- Under a table clock, finger and thumb turn this part to set the time.
- Datum: the underside of the movement's lower plate; distances run down from it. The table is at 18.5.
- Arbor: 1.96 mm in diameter from 1.0 to 5.5, with a shoulder at 1.0. It slips at about 5 N·mm.
- The case's bottom cover lies between 3.7 and 4.5, with a 7.5 mm hole round the arbor. The cover must come off with this part in place.
- This part must come off the arbor before the plate can be removed.
- A winding key works beside it; the fingers on it reach up to 15.
- Load: a 30 N knock from the side.
- Dry rooms, bare hands. 1,500 a year.

Since the cover lifts off over it, the knob is a plain cylinder of 6.5 mm, 0.5 mm clear of the hole all round. Setting then takes 5 / 3.25 = 1.5 N at the rim, which is light work for two fingers.

It is 10 mm long and starts at the arbor's shoulder. Its end comes 11 mm below the plate: 7.5 mm over the table and 4 mm over the fingers on the key. About 5.5 mm of it stays below the arbor's end, and this part is knurled.

The bore is reamed to 2.0 mm and is 5.5 mm deep, 1 mm more than the arbor needs, so the knob seats on the shoulder. An M2 set screw, 2.3 mm from the upper face, holds it and lets it come off for service. The 2.25 mm wall hides a screw 2 mm long. Free-cutting brass suits the turning, knurling and small thread.

CAD program (CadQuery, mm):

```python
"""Setting knob. Its end is knurled. A set screw holds it, so that it comes off before the lower plate.

z runs up from the table; the underside of the lower plate is at z = 18.5.
"""

import cadquery as cq

knob_d = 6.5
knob_z = (7.5, 13, 17.5)  # end, top of the knurl, top
knob_screw_z = 15.2
centre_seats = {"knob": 2, "lower pivot": 2.2, "collar": 2.3, "journal": 2.5}

knob_hole = 5.5
knob_screw_place = cq.Plane(origin=(0, 0, knob_screw_z), xDir=(0, 0, 1), normal=(1, 0, 0))

knob = (
    cq.Workplane("XY", origin=(0, 0, knob_z[0]))
    .circle(knob_d / 2)
    .extrude(knob_z[2] - knob_z[0])
    .faces("<Z or >Z")
    .edges()
    .chamfer(0.3)
    .faces(">Z")
    .workplane(origin=(0, 0, knob_z[2]))
    .hole(centre_seats["knob"], knob_hole)
    .cut(cq.Workplane(knob_screw_place).circle(2 / 2).extrude(knob_d))
)

result = knob
```
